A motor's power receptacle needs a raised seat on the frame, with room inside for its leads. From the frame's flat top up, a gasket, the seat and a second gasket, each gasket 0.8 mm thick when squeezed, carry a receptacle with a 35 mm square flange, a rear barrel 25 mm across and 7 mm long, and solder cups that end 11 mm below its flange. Four long M3 screws on a 27 mm square go through receptacle and seat into the frame. Three 1.5 mm phase leads and an earth lead lie coiled inside, with enough slack to lift the receptacle 20 mm. The phase leads come up through a slot in the frame, 16 mm along the motor and 19 mm across, whose middle lies 7.5 mm behind the receptacle's. The earth lead ends at an M4 screw in the frame, 9.5 mm in front of the receptacle's middle. The seat may be 48 mm long and 30 mm high. Coolant reaches it, IP67 is asked, and the run is 10,000 a year.

The seat is a small open box with one direction of draw, which suits a die casting in A380 at 10,000 a year. Only its two gasket faces are milled, the screw holes drilled and one corner tapped.

It is 20.7 mm high. The solder cups reach about 10 mm into it, and the leads coil round and below them. The hollow is 32.6 mm wide at the foot, with 3 mm walls, and is notched only at the corners, where the screw bosses stand.

The roof is 3 mm thick, with a tapered opening of at least 25.6 mm for the barrel. The foot spreads from 38.6 to 41 mm, for a wider gasket. The same four screws clamp both gaskets, so the seat needs none of its own to hold it. Their holes are cored from both ends, which keeps the pins short, and drilled through to 3.4 mm.

With plain screw holes alone, the seat would have no sure path to earth: rubber parts it from frame and receptacle, and the screws pass it with 0.2 mm to spare all round, so a chafed phase lead could make it live. One front corner is therefore tapped M3 from the motor's side, where a key has room, at mid-height, through 3.9 mm of metal into its screw hole. Coolant that crept in there would reach only the screw hole, which the gaskets part from the hollow. An M3 x 4 cup-point grub screw there, tightened last, bites the long screw and so ties the seat to the frame. Both go in without thread locker, which could insulate their threads: the grub screw's bite holds the long screw, and a drop of wicking locker, put on once all is tight, holds the grub screw. Paint would insulate them too, so it is kept out of the seat's tapped hole and, as is asked of the frame's designer, out of the long screw's hole in the frame.

CAD program (CadQuery, mm):

```python
"""Power pedestal. z = 0 is its underside, which lies on the squeezed gasket, 0.8 mm above the frame's top."""

import cadquery as cq

STOCK = 0.5  # on cast faces that are machined
CLEAR = {3: 3.4, 4: 4.5, 6: 6.6}
RECEPTACLES = {
    "power": dict(side=35, t=3.2, holes=27, thread=28.6, high=19.3, rear=25, pin=2.4, cap=31.4),  # MS3102A18-10P, 1 1/8-18 UNEF
}
BARREL_PLAY = 1
PEDESTAL_SIDE, PEDESTAL_H, PEDESTAL_FOOT, PEDESTAL_R = 38.6, 20.7, (41, 0.8, 1.4), 2  # foot: side, upright lip, slope
GRUB_SCREW = 3  # M3 x 4 with cup point; it bites one long screw, and so earths the seat
SEAT_EDGE_R = 1.4
WALL = 3


def rounded_square(side, radius):
    return cq.Sketch().rect(side, side).vertices().fillet(radius)


def box_room_sketch(side, holes, boss=3.2):
    """The hollow of a connector seat, between its four screw bosses."""
    half, notch = side / 2 - WALL, holes / 2 - boss
    points = [
        (half, notch), (notch, notch), (notch, half),
        (-notch, half), (-notch, notch), (-half, notch),
        (-half, -notch), (-notch, -notch), (-notch, -half),
        (notch, -half), (notch, -notch), (half, -notch),
    ]
    inner = cq.selectors.BoxSelector((-notch - 0.1, -notch - 0.1, -1), (notch + 0.1, notch + 0.1, 1))
    return (
        cq.Sketch()
        .polygon(points + points[:1])
        .vertices(">X or <X or >Y or <Y")
        .fillet(1.5)
        .reset()
        .vertices(inner)
        .fillet(2)
        .reset()
    )


def seat_casting(side, height, radius, holes, roof, barrel, foot):
    base = cq.Workplane("XY", origin=(0, 0, -STOCK))
    casting = (
        base.placeSketch(rounded_square(side, radius))
        .extrude(height + 2 * STOCK, taper=1.2)
        .faces(">Z")
        .edges()
        .fillet(SEAT_EDGE_R)
    )
    lip = (
        base.placeSketch(rounded_square(foot[0], radius + (foot[0] - side) / 2))
        .extrude(foot[1] + STOCK, taper=1.2)
    )
    slope = lip.faces(">Z").wires().toPending().extrude(foot[2], combine=False, taper=45)
    # a drafted pocket, with a radius round its floor
    core = (
        base.placeSketch(box_room_sketch(side, holes))
        .extrude(height + STOCK - roof, taper=2.3)
        .faces(">Z")
        .edges()
        .fillet(0.6)
    )
    bore = (barrel + BARREL_PLAY) / 2
    opening = cq.Solid.makeCone(bore, bore + 0.4, roof + STOCK, pnt=cq.Vector(0, 0, height - roof))
    return casting.union(lip).union(slope).cut(core).cut(cq.Workplane(obj=opening))


holes = RECEPTACLES["power"]["holes"]
pedestal = seat_casting(
    PEDESTAL_SIDE, PEDESTAL_H, PEDESTAL_R, holes, WALL, RECEPTACLES["power"]["rear"] - 0.4, PEDESTAL_FOOT
)
pedestal = pedestal.intersect(
    cq.Workplane("XY").box(2 * PEDESTAL_SIDE, 2 * PEDESTAL_SIDE, PEDESTAL_H, centered=(True, True, False))
)
pedestal = pedestal.cut(
    cq.Workplane("XY").rarray(holes, holes, 2, 2).circle(CLEAR[3] / 2).extrude(PEDESTAL_H)
)
corner = holes / 2
# tapped from the side into the screw hole, free of paint
pedestal = pedestal.cut(
    cq.Workplane("XZ", origin=(corner, corner, PEDESTAL_H / 2))
    .circle(GRUB_SCREW / 2)
    .extrude(-PEDESTAL_SIDE / 2)
)

result = pedestal
```
